The belly of our drone needs a shell that keeps drizzle and dust off the battery and wiring. It carries no flight load. Heights are from the shell's inside floor; plan datum is the craft's centre, y to the rear, mm.

- Four M3 standoffs end on the floor at (±58, ±96).
- At (0, −60) a 45 mm payload coupling must pass at assembly; in flight a 32 mm stem sways there.
- A push button at (0, 90) is worked by fingertip from below.
- The upper cover's lower edge is at height 80.4. Inside, it is 251.8 x 266.8, twelve-sided.
- A battery 66 wide and 58 high slides in from the +x side, centred at y 32, its underside at height 8.
- The 100 x 70 door over that opening is centred at height 38.4. Its hinge takes two blind nuts, 5 mm bodies, at y −30, heights 28.4 and 48.4. Its latch, at y 68, hooks 13 further back behind the wall.

Yearly need: 100.

A thin, deep shell without load, 100 times a year, suits vacuum forming: ABS sheet and one cheap tool. The wall is to be 1.6 mm, but forming stretches the sheet from the mouth's 640 cm² to about 1400 cm², 2.2 times, and 1.6 mm sheet would end near 0.7 mm. So I start with 3.5 mm sheet, and push it in with a plug to even out the wall. I form it in a hollow tool, so the outside takes the tool's shape. The walls lean 1° for release, and the floor's edge is rounded to 5 mm.

The shell is 85 mm deep, so its rim stands 3 mm up inside the cover, with 0.5 mm of play all round. Water running down the cover drips past the joint.

The openings are milled after forming. The payload hole is 48 mm: it passes the coupling and leaves the stem 8 mm a side. A 16 mm hole admits a fingertip to the button. The doorway is 88 x 64 mm, so the pack enters with 11 mm to spare on each side. Its rear edge lies at y 76, which leaves 5 mm of wall for the latch to hook behind.

The model, in FreeCAD:

```python
"""Tub. z starts at the floor's outside, 1.6 below the inside floor that the brief's heights start from."""

import math
import FreeCAD as App
import Part
from FreeCAD import Vector

TURRET_Y = -60
CLEAR = {2: 2.4, 2.5: 2.9, 3: 3.4, 4: 4.5, 6: 6.6}  # clearance holes
SHELL = 1.6
SHELL_DRAFT = 1
PLAN = [(127.5, 99), (98, 128.5), (66, 135)]  # corners of one quarter; the rear half mirrors the front
PLAN_R = 12
TUB_H = 85
TUB_R = 5
TUB_INSET = SHELL + 0.5
BATTERY_Y = 32
DOORWAY, DOOR_Z = (88, 64), 40  # the battery's way in, in the +x wall
DOOR_R = 4
HINGE_SCREW_X = (-62, -39.5)
HINGE_SCREW_PITCH = 20
RIVET_NUT_HOLE = 5
TUB_STANDOFFS = [(x, y) for x in (-58, 58) for y in (-96, 96)]
SWITCH_AT = (0, 90)
FINGER_HOLE = 16
BELLY_HOLE = 48

lean = math.tan(math.radians(SHELL_DRAFT))


def plan(inset, z=0):
    """The twelve-sided outline of the fuselage."""
    half = PLAN + [(-x, y) for x, y in PLAN[::-1]]
    corners = [Vector(x, y, z) for x, y in half + [(-x, -y) for x, y in half]]
    normals = []  # outward, of the side that leaves each corner
    for a, b in zip(corners, corners[1:] + corners[:1]):
        normals.append(Vector(b.y - a.y, a.x - b.x, 0).normalize())

    # the corner arcs keep their centres at every inset
    r = max(PLAN_R - inset, 3)
    arcs = []
    for i, corner in enumerate(corners):
        before, after = normals[i - 1], normals[i]
        middle = (before + after).normalize()
        centre = corner - middle * ((inset + r) / middle.dot(after))
        arcs.append((centre + before * r, centre + middle * r, centre + after * r))

    edges = []
    for i, (start, mid, end) in enumerate(arcs):
        edges.append(Part.Arc(start, mid, end).toShape())
        edges.append(Part.LineSegment(end, arcs[(i + 1) % len(arcs)][0]).toShape())
    return Part.Wire(edges)


def hull(wall):
    body = Part.makeLoft(
        [plan(TUB_INSET + wall + (TUB_H - wall) * lean, wall), plan(TUB_INSET + wall, TUB_H)], True, True
    )
    bottom = [e for e in body.Edges if abs(e.CenterOfMass.z - wall) < 0.01]
    return body.makeFillet(TUB_R - wall, bottom)


TUB_HOLES = [(p, CLEAR[3]) for p in TUB_STANDOFFS] + [((0, TURRET_Y), BELLY_HOLE), (SWITCH_AT, FINGER_HOLE)]
DOOR_X = PLAN[0][0] - TUB_INSET - (TUB_H - DOOR_Z) * lean
DOOR_PLANE = App.Placement(
    Vector(DOOR_X, BATTERY_Y, DOOR_Z),
    App.Rotation(Vector(0, 1, 0), Vector(lean, 0, 1), Vector(1, 0, -lean), "ZXY"),
)
HINGE_POINTS = [(HINGE_SCREW_X[0], y) for y in (-HINGE_SCREW_PITCH / 2, HINGE_SCREW_PITCH / 2)]

tub = hull(0).cut(hull(SHELL))

for (x, y), d in TUB_HOLES:
    tub = tub.cut(Part.makeCylinder(d / 2, 4 * SHELL, Vector(x, y, -2 * SHELL)))

width, height = DOORWAY
door = Part.makeBox(width, height, 4 * SHELL, Vector(-width / 2, -height / 2, -2 * SHELL))
door = door.makeFillet(DOOR_R + 1, [e for e in door.Edges if abs(e.CenterOfMass.z) < 0.01])
openings = [door]
for x, y in HINGE_POINTS:
    openings.append(Part.makeCylinder(RIVET_NUT_HOLE / 2, 4 * SHELL, Vector(x, y, -2 * SHELL)))
for opening in openings:
    tub = tub.cut(opening.transformed(DOOR_PLANE.toMatrix()))

result = tub
Part.show(result)
```
